- Carries a small display board upright behind a rover's front panel, so that its two keys can be pressed.
- Datum: chassis top face, z = 0; x = 0 is the board's back, with x rearward; y = 0 is the middle.
- Board: 56 × 24 mm, 1.6 thick, two 2.7 mm holes at y = ±23.5, z = 14.9. It is screwed on from the front.
- A plug and small parts stand on the board's back, between the holes.
- Chassis: M3 threads at x = 15, y = ±18.
- Load: a 10 N push on a key, 7.4 mm up.
- Room: 27.9 mm high, up to the ends of the lidar's screws at x = 1.5, y = ±24.5; 23 mm deep behind the board, where a cable grommet's flange starts at y = 0.
- Dry indoor use; 1,000 yearly.

A plain angle of folded 1.9 mm 5052-H32 is enough. A 10 N push at 7.4 mm gives 74 N mm across a 57 mm wide bend, about 2 MPa.

The foot runs 21 mm back, 6 mm past its two 3.4 mm holes. The upright is cut down to 9 mm between two ears, which leaves the plug and the parts on the board's back free. Each ear is 10 mm wide and reaches 19.9 mm, 5 mm beyond the screw's centre.

The ears have 4.2 mm holes for pressed M2.5 nuts. The board is screwed from the front, and there's no need to hold a nut behind it. So board and bracket can be joined on the bench and set on the chassis together.

The model, in build123d:

```python
"""Display bracket."""

import math
from build123d import *

SIDES = (-1, 1)
X = Vector(1, 0, 0)
Z = Vector(0, 0, 1)
CUT = Mode.SUBTRACT
SHEET = 1.9
M3_HOLE = 3.4
CLINCH_HOLE = 4.2
BOX_TOP = 88.1
DISPLAY_X = -137
DISPLAY_Z = 103
DISPLAY_SCREW_Y = 23.5
DISPLAY_FOOT = [(-122, s * 18) for s in SIDES]


def outline(points, radius=0.0, mode=Mode.ADD):
    """A polygon in the current sketch, its corners rounded by radius, or by a point's third number."""
    face = Face(Wire.make_polygon([p[:2] for p in points]))
    for p in points:
        if r := p[2] if len(p) > 2 else radius:
            face = face.fillet_2d(r, [face.vertices().sort_by_distance((*p[:2], 0))[0]])
    add(face if face.normal_at().Z > 0 else -face, mode=mode)


def holes(points, diameter):
    """Round holes in the current sketch."""
    with Locations(*points):
        Circle(diameter / 2, mode=CUT)


def moved(points, dx=0.0, dy=0.0):
    return [(x + dx, y + dy) for x, y in points]


def bend(start, end, leg_a, leg_b, t=SHEET, relief=(0, 0)):
    """Turns the sharp outer corner from start to end into a bend. The legs point away from it along the two walls; relief is the length notched beyond each end."""
    start, end, a, b = Vector(start), Vector(end), Vector(leg_a).normalized(), Vector(leg_b).normalized()
    along, half = (end - start).normalized(), math.radians(a.get_angle(b)) / 2
    setback, inward = 2 * t / math.tan(half), (a + b).normalized()
    centre = inward * (2 * t / math.sin(half))
    to_a, to_b = (centre - a * setback).normalized(), (centre - b * setback).normalized()

    def corner(at, reach):
        rim = [inward * -0.5, a * reach - to_a * 0.3, a * reach + to_a * 2 * t, centre, b * reach + to_b * 2 * t, b * reach - to_b * 0.3]
        return Face(Wire.make_polygon([at + p for p in (rim if reach > setback else rim[:2] + rim[3:4] + rim[5:])]))

    extrude(corner(start, setback), amount=(end - start).length, dir=along, mode=CUT)
    for at, way, length in ((start, -along, relief[0]), (end, along, relief[1])):
        if length:
            extrude(corner(at, setback + 0.6 * t), amount=length, dir=way, mode=CUT)
    inner, outer = ([start + centre - v * r for v in (to_a, inward, to_b)] for r in (t, 2 * t))
    section = Wire([Edge.make_three_point_arc(*outer), Edge.make_line(outer[2], inner[2]), Edge.make_three_point_arc(*inner), Edge.make_line(inner[0], outer[0])])
    extrude(Face(section), amount=(end - start).length, dir=along)


half, top, foot = DISPLAY_SCREW_Y + 5, DISPLAY_Z - BOX_TOP, DISPLAY_FOOT[0][0] - DISPLAY_X
with BuildPart() as bracket:
    with BuildSketch():
        outline([(0, -half), (foot + 6, -half, 3), (foot + 6, half, 3), (0, half)])
        holes(moved(DISPLAY_FOOT, -DISPLAY_X), M3_HOLE)
    extrude(amount=SHEET)
    with BuildSketch(Plane.YZ):
        ear = DISPLAY_SCREW_Y - 5
        outline([(-half, 0), (half, 0), (half, top + 5, 2), (ear, top + 5, 2), (ear, 9, 2), (-ear, 9, 2), (-ear, top + 5, 2), (-half, top + 5, 2)])
        holes([(s * DISPLAY_SCREW_Y, top) for s in SIDES], CLINCH_HOLE)
    extrude(amount=SHEET)
    bend((0, -half, 0), (0, half, 0), X, Z)

result = bracket.part
```
